The body of a two-jaw air gripper is its cylinder, carries the jaws and bolts to the machine. Z runs from the tail up the axis, X across the jaws. 20,000 a year.
- 16 mm piston, 0.7 MPa, end wall at Z 25; 8 mm rod beyond it, with an 8 x 11 x 2.2 U-cup.
- Cover with a 16.16 mm rim, outer face at Z 3.7, and a DIN 472 16x1 ring outside it.
- Jaws 7.94 mm thick on 3 mm pins at X ±12, Z 39.7. An M3x3 set screw from each narrow face stands in a 2.2 mm neck of the pin, 7.5 mm off the middle.
- +X face: two M5 ports 13 apart, and a screw-in throttle, M5x0.5 with a 4 x 0.8 O-ring under its head, that shuts a 1 mm hole 7.6 mm below the face.
- M4 pairs: 24 apart at Z 24.5 on the wide faces; 16 apart at Z 30 on the −X face; 22 apart in the tail, at any angle, round a 17 H9 recess 1.5 deep.
- A round 4 mm switch along each narrow side.

The switches need undercut grooves along the whole body, so I extrude the section in 6063-T6, saw it and machine the rest. A die casting could leak through its pores. Anodising hardens the bore.

The section is 30.6 × 23.6 mm. Between bore and switch groove 2.5 mm remains, and pressure puts only 0.7 × 16/(2 × 2.5) = 2.2 MPa there; threads and grooves set the walls.

The tail threads lie on a diagonal. Along X they would cut the switch grooves, which start 10.5 mm from the axis; along Y they would reach 13 mm, outside the body. Only 0.5 mm is left to the recess.

The entry is 16.2 mm, to pass the cover's rim, and a ramp into the bore stops it. The ring keeps a 0.3 mm ledge: 141 N/13 mm² = 11 MPa, its gap left out.

A 2 mm drilling from the tail joins one port to the throttle; a staked ball closes it.

The set screws stand 12 + 2.2/2 + 3 − 15.3 = 0.8 mm out of the narrow faces. A flat plate on the −X face must end below Z 38, or it won't lie flat. A pocket for the screw is not enough: from about Z 40 up the opening jaw swings out past the face and would strike the plate.

The model, in CadQuery:

```python
"""Body."""

from math import cos, radians, sin, sqrt, tan
import cadquery as cq

M3, M4, M5, M5_FINE = (3, 0.5), (4, 0.7), (5, 0.8), (5, 0.5)
DRILL_POINT = 140
EDGE = 0.2  # broken edges and the mouths of tapped holes
LEAD_IN = 0.3
MOUTH = 0.1  # mouths of set screw holes and tail holes
BODY_W, BODY_T, BODY_L = 30.6, 23.6, 44.6
CORNER = 0.6
BAND_W, BAND_DEPTH = 15.8, 0.5
SENSOR_D, SENSOR_X = 4.2, 12.6  # takes a round 4 mm cylinder switch
SENSOR_NECK, SENSOR_FLARE, SENSOR_LIP_R = 3.2, 0.6, 0.8
SLOT_W, SLOT_DEPTH = 8, 10.5
RECESS_D = 18
RECESS_FLOOR = 32
PIVOT_D, PIVOT_X, PIVOT_Z = 3, 12, 39.7
SET_SCREW_Y = 7.5
BORE_D, BORE_END = 16, 25
SEAL_LEAD_ANGLE = 30
TAIL_D, TAIL_DEPTH = 17, 1.5  # locating recess, 17 H9
COVER_SEAT_D = BORE_D + 0.2  # passes the cover's rim, which stops on the ramp from the ring groove into the bore
RING_GROOVE_D, RING_GROOVE_W, RING_MARGIN = 16.8, 1.1, 1.2  # DIN 472, 16 x 1; its 0.3 ledge bears 11 MPa at 7 bar
RING_Z = TAIL_DEPTH + RING_MARGIN
ROD_HOLE_D, ROD_MOUTH_D = 8, 9  # the folded rod seal goes in by the coned mouth
ROD_GROOVE_D, ROD_GROOVE_W, ROD_GROOVE_Z = 11, 2.5, 27
FACE_HOLE_PITCH, FACE_HOLE_Z, FACE_THREAD = 24, 24.5, 8
TAIL_HOLE_ANGLE = 45  # on a diagonal, clear of the sensor grooves
TAIL_HOLE_PITCH = 22
TAIL_THREAD, TAIL_DRILL = 8, 10.2
SIDE_HOLE_PITCH, SIDE_HOLE_Z, SIDE_THREAD, SIDE_DRILL = 16, 30, 6.5, 8.2
PORT_Y, PORT_Z = 6.5, 18.3  # ports for M5 x 0.8 fittings
PORT_THREAD, PORT_DRILL = 5, 7.3
FEED_D, FEED_DEPTH = 1, 11.5  # from the closing port and from the throttle into the bore
DUCT_D, DUCT_X, DUCT_DEPTH = 2, 9, 17
BALL_D, BALL_SEAT_D, BALL_SEAT_DEPTH = 2.5, 2.45, 2.25
BALL_Z = BALL_SEAT_DEPTH - sqrt(BALL_D**2 - DUCT_D**2) / 2
STAKE_D, STAKE_DEPTH, STAKE_LIP_D = 3.3, 0.3, 2  # a ring punch closes the mouth over the ball
THROTTLE_Z = 6.8
THROTTLE_THREAD, THROTTLE_DEPTH = 6.8, 7.6
THROTTLE_GLAND_D, THROTTLE_GLAND_L = 5.5, 1


def half_section(points):
    """The half section of a round piece, from (radius, z) corners."""
    return cq.Workplane("XZ").polyline(points).close()


def turned(points):
    """A round piece about the z axis, from the corners of its half section."""
    return half_section(points).revolve(360, (0, 0, 0), (0, 1, 0))


def point_length(d, angle=DRILL_POINT):
    """Length of a drill's cone."""
    return d / 2 / tan(radians(angle / 2))


def lead_length(large, small, angle=SEAL_LEAD_ANGLE):
    """Length of a lead-in cone between two diameters."""
    return point_length(large - small, 2 * angle)


def tap_drill(thread):
    return thread[0] - thread[1]


def drilled(d, depth, mouth=0.0, angle=DRILL_POINT):
    """The room of a drilled hole that runs down from z = 0."""
    rim = [(d / 2 + mouth, 0), (d / 2, -mouth)] if mouth else [(d / 2, 0)]
    return turned([(0, 0), *rim, (d / 2, -depth), (0, -depth - point_length(d, angle))])


def tapped(thread, length, depth, mouth=EDGE, angle=DRILL_POINT):
    """The room of a tapped hole with its core hole."""
    return drilled(thread[0], length, mouth, angle=180).union(drilled(tap_drill(thread), depth, angle=angle))


def body_outline():
    """The body's section with its chamfers and bands."""
    quarter = [
        (BAND_W / 2 - BAND_DEPTH, BODY_T / 2 - BAND_DEPTH), (BAND_W / 2, BODY_T / 2),
        (BODY_W / 2 - CORNER, BODY_T / 2), (BODY_W / 2, BODY_T / 2 - CORNER),
    ]
    right = quarter + [(x, -y) for x, y in reversed(quarter)]
    return cq.Workplane("XY").polyline(right + [(-x, -y) for x, y in right]).close()


def sensor_groove():
    """The room of the sensor groove on the +x side."""
    neck, flare = SENSOR_NECK / 2, SENSOR_NECK / 2 + SENSOR_FLARE
    return (
        cq.Workplane("XY")
        .polyline([
            (SENSOR_X, -neck), (BODY_W / 2 - SENSOR_FLARE, -neck), (BODY_W / 2, -flare),
            (BODY_W / 2, flare), (BODY_W / 2 - SENSOR_FLARE, neck), (SENSOR_X, neck),
        ])
        .close()
        .extrude(BODY_L)
        .edges("|Z").edges("not(<X or >X)").fillet(SENSOR_LIP_R)
        .union(cq.Workplane("XY").center(SENSOR_X, 0).circle(SENSOR_D / 2).extrude(BODY_L))
    )


def narrow_face(side, y, z):
    return cq.Plane((side * BODY_W / 2, y, z), (0, 1, 0), (side, 0, 0)).location


def broad_face(side, x, z):
    return cq.Plane((x, side * BODY_T / 2, z), (1, 0, 0), (0, side, 0)).location


def tail_face(x, y):
    return cq.Plane((x, y, 0), (1, 0, 0), (0, 0, -1)).location


def tail_holes():
    angle = radians(TAIL_HOLE_ANGLE)
    return [(side * TAIL_HOLE_PITCH / 2 * cos(angle), side * TAIL_HOLE_PITCH / 2 * sin(angle)) for side in (1, -1)]


def cut_at(body, places, tool):
    """Cut the tool from the body at each place."""
    for place in places:
        body = body.cut(cq.Workplane(obj=tool.val().moved(place)))
    return body


def body_blank():
    """The body as machined, before the plug ball is staked in."""
    sides, ramp = (1, -1), RING_Z + RING_GROOVE_W
    body = body_outline().extrude(BODY_L).faces("<Z or >Z").edges().chamfer(EDGE)
    groove = sensor_groove()
    body = body.cut(groove).cut(groove.mirror("YZ"))

    # Tail recess, ring groove, cylinder bore, rod hole and jaw recess
    body = body.cut(turned([
        (0, 0), (TAIL_D / 2 + EDGE, 0), (TAIL_D / 2, EDGE), (TAIL_D / 2, TAIL_DEPTH),
        (RING_GROOVE_D / 2, TAIL_DEPTH), (COVER_SEAT_D / 2, TAIL_DEPTH + lead_length(RING_GROOVE_D, COVER_SEAT_D)),
        (COVER_SEAT_D / 2, RING_Z), (RING_GROOVE_D / 2, RING_Z), (RING_GROOVE_D / 2, ramp),
        (BORE_D / 2, ramp + lead_length(RING_GROOVE_D, BORE_D)), (BORE_D / 2, BORE_END),
        (ROD_HOLE_D / 2 + LEAD_IN, BORE_END), (ROD_HOLE_D / 2, BORE_END + LEAD_IN),
        (ROD_HOLE_D / 2, RECESS_FLOOR - lead_length(ROD_MOUTH_D, ROD_HOLE_D)), (ROD_MOUTH_D / 2, RECESS_FLOOR),
        (RECESS_D / 2, RECESS_FLOOR), (RECESS_D / 2, BODY_L - EDGE), (RECESS_D / 2 + EDGE, BODY_L), (0, BODY_L),
    ]))
    body = body.cut(cq.Workplane("XY", origin=(0, 0, ROD_GROOVE_Z)).circle(ROD_GROOVE_D / 2).extrude(ROD_GROOVE_W))

    # Jaw slot, pivot holes, and set screws in diagonally opposite cheeks
    body = body.cut(cq.Workplane("XY", origin=(0, 0, BODY_L)).rect(BODY_W, SLOT_W).extrude(-SLOT_DEPTH))
    body = cut_at(body, [broad_face(face, side * PIVOT_X, PIVOT_Z) for face in sides for side in sides],
                  drilled(PIVOT_D, BODY_T / 2, LEAD_IN))
    body = cut_at(body, [narrow_face(side, -side * SET_SCREW_Y, PIVOT_Z) for side in sides],
                  drilled(M3[0], BODY_W / 2 - PIVOT_X - EDGE, MOUTH, angle=180))

    # Mounting holes
    body = cut_at(body, [broad_face(face, side * FACE_HOLE_PITCH / 2, FACE_HOLE_Z) for face in sides for side in sides],
                  tapped(M4, FACE_THREAD, BODY_T / 2, angle=180))
    body = cut_at(body, [tail_face(x, y) for x, y in tail_holes()], tapped(M4, TAIL_THREAD, TAIL_DRILL, MOUTH))
    body = cut_at(body, [narrow_face(-1, side * SIDE_HOLE_PITCH / 2, SIDE_HOLE_Z) for side in sides],
                  tapped(M4, SIDE_THREAD, SIDE_DRILL))

    # Ports, throttle chamber, feeds and duct
    body = cut_at(body, [narrow_face(1, side * PORT_Y, PORT_Z) for side in sides], tapped(M5, PORT_THREAD, PORT_DRILL))
    throttle = narrow_face(1, -PORT_Y, THROTTLE_Z)
    body = cut_at(body, [throttle], tapped(M5_FINE, THROTTLE_THREAD, THROTTLE_DEPTH, angle=180))
    body = cut_at(body, [throttle], drilled(THROTTLE_GLAND_D, THROTTLE_GLAND_L, EDGE, angle=180))
    body = cut_at(body, [narrow_face(1, PORT_Y, PORT_Z), throttle], drilled(FEED_D, FEED_DEPTH))
    duct = tail_face(DUCT_X, -PORT_Y)
    body = cut_at(body, [duct], drilled(DUCT_D, DUCT_DEPTH))
    return cut_at(body, [duct], drilled(BALL_SEAT_D, BALL_SEAT_DEPTH, EDGE, angle=180))


lip_z = BALL_Z - sqrt(BALL_D**2 - STAKE_LIP_D**2) / 2
lip = turned([(STAKE_LIP_D / 2, STAKE_DEPTH), (BALL_SEAT_D / 2, STAKE_DEPTH),
              (BALL_SEAT_D / 2, lip_z + STAKE_DEPTH), (STAKE_LIP_D / 2, lip_z)])
stake = cq.Workplane("XY").circle(STAKE_D / 2).extrude(STAKE_DEPTH)

result = (
    body_blank()
    .cut(stake.translate((DUCT_X, -PORT_Y, 0)))
    .union(lip.translate((DUCT_X, -PORT_Y, 0)))
)
```
